Needed 400 times a year, this is the running surface of a driven wheel on an indoor cart, whose axle must lie 87.5 mm above smooth concrete. The aluminium hub offers a cylindrical seat 125 mm in diameter and 38 mm wide, with a lip of 128 mm, 2 mm wide, at its outer edge; 25 mm inboard of the seat's middle there are screw heads that do not turn. The tyre normally bears 180 N, at worst 580 N when half the laden cart rests on it, and it must pass on 20 N m in both directions without creeping on the hub.

Grip on concrete and a hold on the hub decide this part. Natural rubber grips well, and it can be vulcanised straight on to the primed hub. At 20 N m the bond carries 320 N over π × 125 × 38 = 14,900 mm², about 0.02 MPa, so it needs no ribs or screws.

The axle's height makes the diameter 175 mm and leaves 25 mm of rubber. At 42 mm wide, the tyre clears the screw heads by 4 mm.

The hub lies in a two-part mould that parts in the middle of the tread. Both halves draw along the axle, so the 56 notches on each shoulder run out through the side faces and stop 4 mm short of the parting line. They are 2.5 mm deep in the tread, and the two rows are staggered by half a pitch. Shoulders are R8. Beside the seat the rubber slopes back, 1 mm clear of the hub's lip.

The part in build123d (millimetres):

```python
"""Tyre. Vulcanised on to its hub."""

from build123d import *

UP, DOWN = (0, 0, 1), (0, 0, -1)
ON_Z = (Align.CENTER, Align.CENTER, Align.MIN)
WHEEL_D = 175
TYRE_W = 42
TREAD_NOTCHES, TREAD_NOTCH, SIDEWALL_NOTCH, SHOULDER_R = 56, (2.5, 3, 17), 15, 8
SEAT_D, SEAT_W, LIP_D = 125, 38, 128


def at(x, y, z, way=UP, spin=0):
    """A place whose z points along way; on an upright face its y points up."""
    x_dir = Vector(1, 0, 0) if way[2] else Vector(UP).cross(Vector(way))
    return Plane((x, y, z), x_dir, way).location * Rot(0, 0, spin)


r, half, bead = WHEEL_D / 2, TYRE_W / 2, LIP_D / 2 + 1
deep, wide, long = TREAD_NOTCH
with BuildPart() as notch:
    with BuildSketch(Plane.XZ):
        Polygon((r - SIDEWALL_NOTCH, half), (r - deep, half - SHOULDER_R + deep), (r - deep, half - long), (r + 1, half - long), (r + 1, half), align=None)
    extrude(amount=wide / 2, both=True)
with BuildPart() as tyre:
    Cylinder(r, TYRE_W)
    fillet(tyre.edges().filter_by(GeomType.CIRCLE), SHOULDER_R)
    with Locations(at(0, 0, 0), at(0, 0, 0, DOWN)), PolarLocations(0, TREAD_NOTCHES, 90 / TREAD_NOTCHES):
        add(notch.part, mode=Mode.SUBTRACT)  # staggered notches run over each shoulder
    with Locations(at(0, 0, SEAT_W / 2), at(0, 0, -SEAT_W / 2, DOWN)):
        Cone(bead, bead + 5, half - SEAT_W / 2, align=ON_Z, mode=Mode.SUBTRACT)
    Hole(SEAT_D / 2)

result = tyre.part
```
